- Braces a robot's shoulder plate against the turntable that it stands on.
- Datum: the corner between the turntable's top and the shoulder plate's inner face.
- Turntable: 20 mm steel, with M6 clearance holes 36 and 102 mm from the corner, screwed from below.
- Shoulder plate: 20 mm steel, at least 90 mm high at this place, with M6 clearance holes 30 and 70 mm up, screwed from outside.
- Both rows of holes lie in one plane.
- Room along the turntable: 170 mm.
- Load: 250 Nm that tips the shoulder plate sideways when the arm swings, in both directions.
- Indoors; 50 needed each year.

A flat four-sided plate is enough, because the load lies in its own plane. It is laser cut from 15 mm S235. That thickness leaves 4.5 mm of steel on each side of an M6 thread tapped into the edge.

The two edges that meet the neighbours are milled, since they set the shoulder plate square. They are 122 and 88 mm long, and the free end is 72 mm high. Each has two M6 threads, 14 mm deep.

If the rib took the whole 250 Nm and each joint pivoted on its far end, the worst side screw would carry 250 x 0.058 / (0.058² + 0.018²) = 3.9 kN, and the worst foot screw 2.8 kN. An M6 screw of class 8.8 is tightened to some 9 kN, so the joints stay closed. The one outer corner that a hand can meet is rounded to 3 mm. A hand also meets the cut edges along the sloping top and the free end, which the laser leaves sharp, so they have a 0.5 mm chamfer on both faces, and it runs on round that corner.

The model, in FreeCAD:

```python
"""Turret rib. x runs along the turntable and y points up; the brief's corner lies at x = 66, y = 0."""

import FreeCAD as App
import Part
from FreeCAD import Vector

PITCH = {3: 0.5, 4: 0.7, 5: 0.8, 6: 1.0, 8: 1.25, 10: 1.5, 12: 1.75}
CORE = {3: 2.5, 4: 3.3, 5: 4.2, 6: 5.0, 8: 6.8, 10: 8.5, 12: 10.2}
BREAK = 0.5  # chamfer of the cut edges that a hand meets
TAP_RUN = 2  # pitches drilled beyond a thread

RED_L = 79
RED_OUT_SEAT = 3
TOP_R = 3
UPRIGHT_BACK_H = 88
RIB_T = 15
RIB_LEFT = -56
RIB_LOW = 72
RIB_SCREW_X = (-36, 30)
RIB_SCREW_Z = (30, 70)
RIB_THREAD = 14
ARM_X = -10
OUTPUT_X = ARM_X + RED_L - RED_OUT_SEAT  # inner face of the shoulder plate


def hole(shape, places, d, depth):
    """Each place is a point on the surface and the direction of drilling."""
    return shape.cut([Part.makeCylinder(d / 2, depth, point, direction) for point, direction in places])


def tapped(shape, places, m, depth):
    shape = hole(shape, places, m, depth)
    return hole(shape, places, CORE[m], depth + TAP_RUN * PITCH[m])


RIB_FOOT_FACES = [(Vector(x, 0, RIB_T / 2), Vector(0, 1, 0)) for x in RIB_SCREW_X]
RIB_SIDE_FACES = [(Vector(OUTPUT_X, z, RIB_T / 2), Vector(-1, 0, 0)) for z in RIB_SCREW_Z]


def rib_outline():
    points = [
        Vector(RIB_LEFT, 0, 0),
        Vector(OUTPUT_X, 0, 0),
        Vector(OUTPUT_X, UPRIGHT_BACK_H, 0),
        Vector(RIB_LEFT, RIB_LOW, 0),
    ]
    return Part.Face(Part.makePolygon(points + points[:1]))


rib = rib_outline().extrude(Vector(0, 0, RIB_T))
top_corner = Vector(RIB_LEFT, RIB_LOW, RIB_T / 2)
rib = rib.makeFillet(TOP_R, [e for e in rib.Edges if e.CenterOfMass.distanceToPoint(top_corner) < 0.01])

# all round both faces, but for the milled edges that meet the neighbours
levels = [e for e in rib.Edges if abs(e.CenterOfMass.z - RIB_T / 2) > RIB_T / 2 - 0.01]
rib = rib.makeChamfer(
    BREAK, [e for e in levels if e.CenterOfMass.x < OUTPUT_X - 0.01 and e.CenterOfMass.y > 0.01]
)
rib = tapped(rib, RIB_FOOT_FACES + RIB_SIDE_FACES, 6, RIB_THREAD)

result = rib
Part.show(result)
```
